This is the central piece of a union that carries gas through a panel and takes a tube at each end.

- Panel: 11.5 mm hole, 1.5 to 9 mm thick, clamped by a 5.4 mm nut, thread 7/16-20.
- Tube: 6.35 ±0.08 mm outside, 4.57 mm bore, not to be narrowed.
- At each end, measured from the tip: a sealing ring with a 7.1 mm nose and a 15° cone (to the axis) rests 1.8 mm inside. It must be able to move 0.6 mm further in.
- A 7/16-20 nut, core 9.8 mm, covers 5.3 mm of each end and advances 1.6 mm when tightened with 15 N m. The body is held by an inch spanner.
- Gas: 350 bar, hydrogen included; burst at four times that.
- Room: 50 mm long, within a 20 mm circle.
- 10,000 a year.

The piece has to pass the hole, stop on the panel, take a spanner and seal at both ends. I turn it from 5/8 inch hexagon bar, whose 15.6 mm face bears 2 mm wide around the hole. The seats are 20° to the axis and 8.4 mm at the mouth. That is steeper than the ring's 15°, so the nose seals first and has 0.64 mm to go. Each seat is cut in one chucking with its 6.47 mm socket, to run true.

A flat floor 7.9 mm down stops the tube, and a 4.8 mm bore joins the sockets. The 9.3 mm necks give the threading tool its run-out. At the short end's neck 15 N m makes 124 MPa of shear, equivalent to 215 MPa in tension. Annealed 316L would yield, so the bar is cold drawn to 450 MPa, with 12% nickel for hydrogen. The 26.2 mm shank holds panel, lock nut and tube nut with 4.9 mm over. Burst is still to be tested.

CAD program (build123d, mm):

```python
"""Body. Origin on the hexagon's panel face, shank along +z."""

from math import cos, radians, tan
from build123d import *

TUBE_BORE = 6.47  # takes annealed 1/4 inch tube to ASTM A269, in instrument grade: 6.35 +-0.08
THREAD_D = 11.11  # 7/16-20 UNF to ASME B1.1, right hand
ROOT_D = 9.3  # necks and pilots, just under the thread's root
CORNER_R = 0.5  # corners of the drawn hexagon bar
HEX_AF = 15.88  # 5/8 inch spanner, the lock nut's too
HEX_FACE_D = 15.6
HEX_BEVEL = 15
HEX_T = 6.3
SHANK_L = 26.2  # for an 11.5 hole in a panel up to 10.2 thick
RELIEF_L = 3.0  # the shank's neck, which lets the lock nut run up to the thinnest panel
STUB_L = 10.4  # the short end
NECK_L = 2.6
ROOT_R = 0.4
PILOT_L = 0.5
BORE_D = 4.8
SOCKET_DEPTH = 7.9  # its floor stops the tube
SEAT_D = 8.4
SEAT_ANGLE = 20


def rise(d0, d1, angle):
    """Height of a cone between two diameters, at an angle to the face."""
    return abs(d1 - d0) / 2 * tan(radians(angle))


STUB_TIP = -HEX_T - STUB_L
HEX_D = HEX_AF / cos(radians(30))
HEX_CHAMFER = rise(HEX_FACE_D, HEX_D, HEX_BEVEL)
THREAD_CHAMFER = rise(ROOT_D, THREAD_D, 45)


def half_section(*corners):
    """Sketch points of a turned piece, from (diameter, height) corners."""
    return [(d / 2, z) for d, z in corners]


def corners_at(sketch, *corners):
    """The sketch's vertices at these (diameter, height) corners."""
    return [sketch.vertices().sort_by_distance((d / 2, z, 0))[0] for d, z in corners]


with BuildPart() as body:
    with BuildSketch(Plane.XZ) as outside:
        Polygon(*half_section(
            (0, STUB_TIP), (ROOT_D, STUB_TIP), (ROOT_D, STUB_TIP + PILOT_L),
            (THREAD_D, STUB_TIP + PILOT_L + THREAD_CHAMFER),
            (THREAD_D, -HEX_T - NECK_L - THREAD_CHAMFER),
            (ROOT_D, -HEX_T - NECK_L), (ROOT_D, -HEX_T),
            (HEX_FACE_D, -HEX_T), (HEX_D, -HEX_T + HEX_CHAMFER),
            (HEX_D, -HEX_CHAMFER), (HEX_FACE_D, 0),
            (ROOT_D, 0), (ROOT_D, RELIEF_L), (THREAD_D, RELIEF_L + THREAD_CHAMFER),
            (THREAD_D, SHANK_L - PILOT_L - THREAD_CHAMFER),
            (ROOT_D, SHANK_L - PILOT_L), (ROOT_D, SHANK_L), (0, SHANK_L)), align=None)
        fillet(corners_at(outside, (ROOT_D, -HEX_T), (ROOT_D, 0)), ROOT_R)
    revolve(axis=Axis.Z)
    # Spanner flats
    with BuildSketch() as hexagon:
        RegularPolygon(HEX_AF / 2, 6, major_radius=False)
        fillet(hexagon.vertices(), CORNER_R)
    extrude(amount=SHANK_L, both=True, mode=Mode.INTERSECT)
    # Through bore, with a tube socket and a seat at each end
    Hole(BORE_D / 2)
    with Locations(Pos(0, 0, SHANK_L), Location((0, 0, STUB_TIP), (180, 0, 0))):
        CounterSinkHole(TUBE_BORE / 2, SEAT_D / 2, SOCKET_DEPTH, 2 * SEAT_ANGLE)

result = body.part
```
